This wheel carries six quartz crystals past one window in a vacuum sensor head; 300 a year. Datum: its underside and axis.

- Axle 7.95 mm; the underside turns on its 22 mm flange, which takes heat and current.
- Pinion: 22 teeth, module 0.5, 20 degrees, 6 mm high, 38.5 mm from the axis. One pinion turn moves one station.
- Window 21 mm from the axis, 8 mm wide.
- Crystals 13.97 x 0.28 mm, face down, in 14.2 mm seats, +0.1/-0, changed with tweezers.
- A retainer lies at 6 mm height on six M3 screws, 26 mm from the axis, midway between crystals. Contact studs hang to 1.5 mm height above each crystal.
- Two opposite spring plungers, 7 mm from the axis, press 3 mm ceramic balls down from a face at 19.5 mm: 5.3 N at a station, 8.8 N between, 1 mm stroke.
- Fixed columns stand 33.9 mm from the axis.
- Dry running.

Six stations at one pinion turn each need 6 x 22 = 132 teeth, 67 mm over the tips, which clears the columns by 0.4 mm. The blank is turned, the seats milled and the teeth hobbed.

The balls decide the steel. 8.8 N on a 3 mm ball is about 2.4 GPa by Hertz, so I use 420 and induction-harden the end of the 20 mm hub. It stands at 19.3 mm, 0.2 mm below the plungers' face. Six 90 degree dimples, 1.2 mm deep, take the balls. The bore opens to 9 mm for the top 2.5 mm, so honing stays out of the hard zone.

Each crystal lies on a 0.6 mm ledge round an 11 mm opening, wider than the window. Its back is then at 0.88 mm, 0.6 mm below the stud. Two 3 mm scallops per seat admit tweezers and vent the pocket. The underside is lapped for contact.

The model, in FreeCAD:

```python
"""Carousel."""

from math import atan, cos, pi, radians, sin, sqrt, tan

import FreeCAD as App
import Part
from FreeCAD import Vector

EDGE = 0.3  # edge break
MODULE = 0.5
WHEEL_TEETH = 132
PRESSURE_ANGLE = 20
BACKLASH = 0.04
GEAR_T = 6
STATIONS, STATION_R = 6, 21
AXLE_D = 8
HUB_D, HUB_H, STEP_D, STEP_H = 20, 19.3, 64, 0.6
RELIEF_D, RELIEF_H, BORE_LEAD = 9, 2.5, 0.6  # the relief keeps the bore out of the hardened end
TWEEZER_D = 3  # two scallops at each seat, which also vent it past the retainer
SEAT_D = 14.2
APERTURE_D = 11
LEDGE_T = 0.6
LUG_R = 26
LUG_SCREW = 3
DETENT_R, DIMPLE_H, DIMPLE_ANGLE = 7, 1.2, 90


def polar(r, start=0):
    """One point per station on a circle, from the start angle."""
    angles = [radians(start + 360 * n / STATIONS) for n in range(STATIONS)]
    return [Vector(r * cos(a), r * sin(a), 0) for a in angles]


SEATS = polar(STATION_R, 90)
LUGS = polar(LUG_R)
DIMPLES = polar(DETENT_R, 90)
SCALLOPS = [p for side in (-1, 1) for p in polar(STATION_R + side * SEAT_D / 2, 90)]


def holes(body, places, d, z, length):
    """Takes upright holes out of the body, rising from z."""
    return body.cut([Part.makeCylinder(d / 2, length, p + Vector(0, 0, z)) for p in places])


def rims(body, d):
    """The circular edges of one diameter, from the lowest up."""
    found = [e for e in body.Edges if isinstance(e.Curve, Part.Circle) and abs(2 * e.Curve.Radius - d) < 1e-4]
    return sorted(found, key=lambda e: e.CenterOfMass.z)


def gear_outline(teeth):
    """Involute spur teeth, the first on +x."""
    pitch_r = MODULE * teeth / 2
    base_r = pitch_r * cos(radians(PRESSURE_ANGLE))
    root_r, tip_r = pitch_r - 1.25 * MODULE, pitch_r + MODULE

    def involute(r):
        roll = sqrt((r / base_r) ** 2 - 1)
        return roll - atan(roll)

    def flank(tooth, side, r):
        half = pi / 2 / teeth - BACKLASH / 2 / pitch_r + involute(pitch_r) - involute(r)
        angle = 2 * pi * tooth / teeth + side * half
        return Vector(r * cos(angle), r * sin(angle), 0)

    edges = []
    for n in range(teeth):
        edges.append(Part.Arc(*[flank(n, -1, r) for r in (root_r, pitch_r, tip_r)]).toShape())
        edges.append(Part.LineSegment(flank(n, -1, tip_r), flank(n, 1, tip_r)).toShape())
        edges.append(Part.Arc(*[flank(n, 1, r) for r in (tip_r, pitch_r, root_r)]).toShape())
        edges.append(Part.LineSegment(flank(n, 1, root_r), flank((n + 1) % teeth, -1, root_r)).toShape())
    return Part.Face(Part.Wire(edges))


wheel = gear_outline(WHEEL_TEETH).extrude(Vector(0, 0, GEAR_T - STEP_H))
step = Part.makeCylinder(STEP_D / 2, STEP_H, Vector(0, 0, GEAR_T - STEP_H))
hub = Part.makeCylinder(HUB_D / 2, HUB_H - GEAR_T, Vector(0, 0, GEAR_T))
wheel = wheel.fuse(step).fuse(hub).removeSplitter()

wheel = wheel.cut(Part.makeCylinder(AXLE_D / 2, HUB_H))
wheel = wheel.cut(Part.makeCylinder(RELIEF_D / 2, RELIEF_H, Vector(0, 0, HUB_H - RELIEF_H)))
wheel = wheel.makeChamfer(EDGE, [rims(wheel, HUB_D)[-1]])
wheel = wheel.makeChamfer(BORE_LEAD, [rims(wheel, AXLE_D)[0]])

wheel = holes(wheel, SEATS, APERTURE_D, 0, GEAR_T)
wheel = holes(wheel, SEATS, SEAT_D, LEDGE_T, GEAR_T)
wheel = holes(wheel, SCALLOPS, TWEEZER_D, LEDGE_T, GEAR_T)
wheel = holes(wheel, LUGS, LUG_SCREW, 0, GEAR_T)

dimple_r = DIMPLE_H * tan(radians(DIMPLE_ANGLE / 2))
wheel = wheel.cut([Part.makeCone(0, dimple_r, DIMPLE_H, p + Vector(0, 0, HUB_H - DIMPLE_H)) for p in DIMPLES])

result = wheel.removeSplitter()
Part.show(result)
```
